In a forklift's mast, two chain sheaves travel with the middle stage. Each turns on a 40 mm pin held on both sides, and this is the part that holds one side. Zero is the pin's axis.

- The pin measures 39.97 mm and carries up to 34 kN downward, shared by both sides. It slides in from the side.
- The stage's head plate, 40 mm thick, has its underside 95 mm above the axis.
- A box-shaped cross tie has its top face 135 mm below the axis, and reaches from 30 mm in front of it to 20 mm behind.
- Both neighbours are welded steel and should share the load.
- The sheave's bearing is 38 mm wide, so the two holders face each other across 39 mm. Their bores must line up after welding, and the shop can't machine the finished stage.
- A hose pulley, 180 mm across, turns on the same pin, 0.5 mm from the outer face of one holder in each pair.
- 240 a year.

Hanging from the head plate alone would leave the cross tie idle, so the lug spans the full 230 mm between them. It is welded to both: 80 mm wide at the top, and tapering to a 25 mm foot near the tie's rear edge.

Stress is no issue. Half the sheave's load is 17 kN. If the head plate took it all, the (80 − 40) × 25 mm beside the bore would see 17 MPa; if the tie did, the 25 × 25 mm foot, the narrowest section, would see 27 MPa. The 25 mm of S355 is there for a long seat for the pin and stout welds.

One weld must stay small. The hose pulley's rim passes 5 mm below the head plate, so on the face beside it the weld to that plate gets a leg of 5 mm at most. Its 80 mm, with a 3.5 mm throat, would carry the whole 17 kN at 61 MPa.

Alignment is the harder demand. Each lug is plasma cut and then bored flat on a small mill, held by screws through four 7 mm holes. The bore is 40.2 mm, about 0.2 over the pin. Each pair is welded with a mandrel through both bores, and that play takes up what the weld still pulls, so the pin slides in without reaming the finished stage.

The part in OpenSCAD (millimetres):

```openscad
// Sheave lug.
// Hangs from the middle head and stands on the top tie, so that both carry the chain's pull.
// Each pair is welded on a mandrel through its bores.

$fn = 96;

PLATE = 25;
RAIL_D = 160;
RAIL_W = 60;
RAIL_Y = 650;
RAIL_FRONT = RAIL_Y - RAIL_D / 2;
STAGE_TOP = 3645;
MIDDLE_COLUMN = [RAIL_W, 100, 10, 15];  // hollow sections on the middle rails' front flanges
TIE_H = 160;
MIDDLE_TIE_Y = [420, RAIL_FRONT - MIDDLE_COLUMN[1]];
MIDDLE_TIES = [for (k = [0, 0.5, 1, 2, 3, 4, 4.5, 5]) 260 + 615 * k];
AXLE_D = 40;
SHEAVE_Y = 450;
SHEAVE_Z = 3550;
WELDED_BORE = 0.2;
CLAMP_D = 7;
eps = 0.01;

function xy(c) = [c[0], c[1]];
function unit(v) = v / norm(v);

// Points of a convex outline through counterclockwise corners [x, y] or [x, y, radius].
function outline(corners) = [
    for (k = [0 : len(corners) - 1])
        let (
            n = len(corners),
            here = xy(corners[k]),
            r = len(corners[k]) > 2 ? corners[k][2] : 0,
            back = unit(xy(corners[(k + n - 1) % n]) - here),
            on = unit(xy(corners[(k + 1) % n]) - here),
            half = acos(back * on) / 2,
            centre = here + unit(back + on) * r / sin(half),
            start = here + back * r / tan(half) - centre,
            from = atan2(start[1], start[0]),
            sweep = 180 - 2 * half,
            steps = ceil($fn * sweep / 360)
        )
        each r > 0
            ? [for (i = [0 : steps])
                let (a = from + sweep * i / steps)
                centre + r * [cos(a), sin(a)]]
            : [here]
];

// The right half's points, followed by their mirror images.
function both(points) = concat(points, [for (p = points) [-p[0], p[1]]]);

module holes(d, z0, z1, points = [[0, 0]]) {
    for (p = points)
        translate([p[0], p[1], z0 - eps])
            cylinder(d = d, h = z1 - z0 + 2 * eps);
}

module sheave_lug() {
    top = STAGE_TOP - SHEAVE_Z;
    tie = MIDDLE_TIE_Y[1] - SHEAVE_Y;
    seat = MIDDLE_TIES[len(MIDDLE_TIES) - 1] + TIE_H / 2 - SHEAVE_Z;

    difference() {
        linear_extrude(PLATE)
            polygon(outline([
                [-40, top],
                [-40, seat + 40, 30],
                [tie - 25, seat],
                [tie, seat],
                [40, seat + 25, 30],
                [40, top]
            ]));
        holes(CLAMP_D, 0, PLATE, both([[22, 65], [22, -70]]));
        holes(AXLE_D + WELDED_BORE, 0, PLATE);
    }
}

sheave_lug();
```
